One linear rail of a robot floor track needs a straight seat on top of its side beam, 60 a year, in a shop whose mill can't take the 5 m bed and whose long grinder removes no more than 0.5 mm. Measured from the rail's middle, the rail is 45 mm wide and 4,620 mm long, with 44 M12 screws at 105 mm pitch that reach 14 mm below its foot; the box beam below is 80 mm wide with an 8 mm wall and 12 mm corner radii, its middle lies 20 mm inboard, and its top is 20 mm under the rail's foot but up to 3 mm out of true. A guide block presses on the rail with up to 13 kN or lifts it with 4 kN.

The bed can't be machined, so the straight face has to be made on a separate bar and then set true. Of the 20 mm between beam and rail, the bar takes 15.5 mm and steel-filled epoxy 4.5 mm, which covers the beam's 3 mm error.

The bar is bright S355 flat, 60 × 16 mm, because bright bar is near enough to size for a grinder that removes only 0.5 mm. Just the top is ground; the underside lies in epoxy. The 15.5 mm left hold the rail screws' 14 mm of thread.

Twenty-two countersunk M10 screws hold the seat to the beam, 210 mm apart. They sit midway between rail screws and 10 mm inboard of the rail's middle. There they meet the flat of the beam's top, and the rail still covers their heads.

At 4,640 mm the seat is 10 mm longer than the rail at each end.

The model, in FreeCAD:

```python
"""Rail seat. It has no shoulder: its rail is lined up from the track's other rail.

x = 0 is the rail's middle, with +x inboard; z = 0 is the seat's underside, 15.5 mm below the rail's foot.
RAIL_X and SEAT_SCREW_X are measured from the track's middle.
"""

import FreeCAD as App
import Part
from FreeCAD import Vector

CLEAR = {4: 4.5, 5: 5.5, 6: 6.6, 8: 9, 10: 11, 12: 13.5, 16: 17.5}
COUNTERSINK = {4: 9.2, 5: 11.4, 8: 18.2, 10: 22.7}
GRIND_STOCK = 0.5
RAIL_X = 200
RAIL_PITCH = 105
RAIL_HOLE_COUNT = 44
RAIL_L = RAIL_PITCH * RAIL_HOLE_COUNT
RAIL_HOLES = [RAIL_PITCH * (k - (RAIL_HOLE_COUNT - 1) / 2) for k in range(RAIL_HOLE_COUNT)]
SEAT_W = 60
SEAT_BAR = 16
SEAT_L = RAIL_L + 20
SEAT_T = SEAT_BAR - GRIND_STOCK
RAIL_THREADS = [Vector(0, y, SEAT_T) for y in RAIL_HOLES]
SEAT_SCREW_X, SEAT_SCREW_YS = 190, [y + RAIL_PITCH / 2 for y in RAIL_HOLES[::2]]  # under the rail, between its screws
SEAT_SCREWS = [Vector(RAIL_X - SEAT_SCREW_X, y, SEAT_T) for y in SEAT_SCREW_YS]
DOWN = Vector(0, 0, -1)


def seat_holes(shape):
    holes = [Part.makeCylinder(12 / 2, SEAT_T, p, DOWN) for p in RAIL_THREADS]
    holes += [Part.makeCylinder(CLEAR[10] / 2, SEAT_T, p, DOWN) for p in SEAT_SCREWS]
    # a 90 degree countersink is as deep as its radius
    sink_r = COUNTERSINK[10] / 2
    sinks = [Part.makeCone(sink_r, 0, sink_r, p, DOWN) for p in SEAT_SCREWS]
    return shape.cut(holes).cut(sinks)


seat = Part.makeBox(SEAT_W, SEAT_L, SEAT_T, Vector(-SEAT_W / 2, -SEAT_L / 2, 0))
seat = seat_holes(seat)

result = seat
Part.show(result)
```
